This is the grip between a tower server's swinging foot and an office floor, and it mustn't mark the floor or slide when the server is nudged. The foot's underside is open, with rib edges about 1.4 mm wide. Measured from the foot's pivot, cross ribs lie at 30, 47, 64 and 78 mm, and two long ribs run 8 mm either side of the centre line. The foot is 60 mm wide at 30 mm from the pivot and narrows to 48 mm at 80 mm. The ground is 1.5 mm below the ribs. Each pad normally carries 86 N, and 172 N on its outer edge if the server is about to tip. 160,000 are needed a year.

A flat pad is enough, cut with a steel-rule die from 1.5 mm EPDM sheet with an adhesive back. EPDM grips, and it ages slowly indoors. A moulded pad would need its own tool and gain nothing here.

The plain rectangle runs from 22 to 80 mm from the pivot, so it covers all four cross ribs and ends just past the last. The server would tip over the pad's outer edge, so that edge has a rib close behind it. At 46 mm wide it stays about 1 mm inside the narrowing foot at that end. The 2 mm corner radii give peeling no sharp point to start from.

The foot presses on the pad mainly through the rib edges, roughly 4 cm², so 86 N makes about 86 / 400 = 0.2 MPa there, still little for EPDM. When the server is about to tip, the last rib alone may press with 172 / (46 × 1.4) = 2.7 MPa, which dents the rubber for that moment. The adhesive, too, holds mainly on the rib edges, so peeling when the foot is turned under load needs a test, as does marking of the floor.

The part in FreeCAD (millimetres):

```python
"""Foot pad."""

import FreeCAD as App
import Part
from FreeCAD import Vector

SOLE = 1.5

pad = Part.makeBox(80 - 22, 23 + 23, SOLE, Vector(22, -23, 0))
upright = [
    e for e in pad.Edges
    if abs(e.Vertexes[0].Z - e.Vertexes[1].Z) > SOLE / 2
]
pad = pad.makeFillet(2, upright)

result = pad
Part.show(result)
```
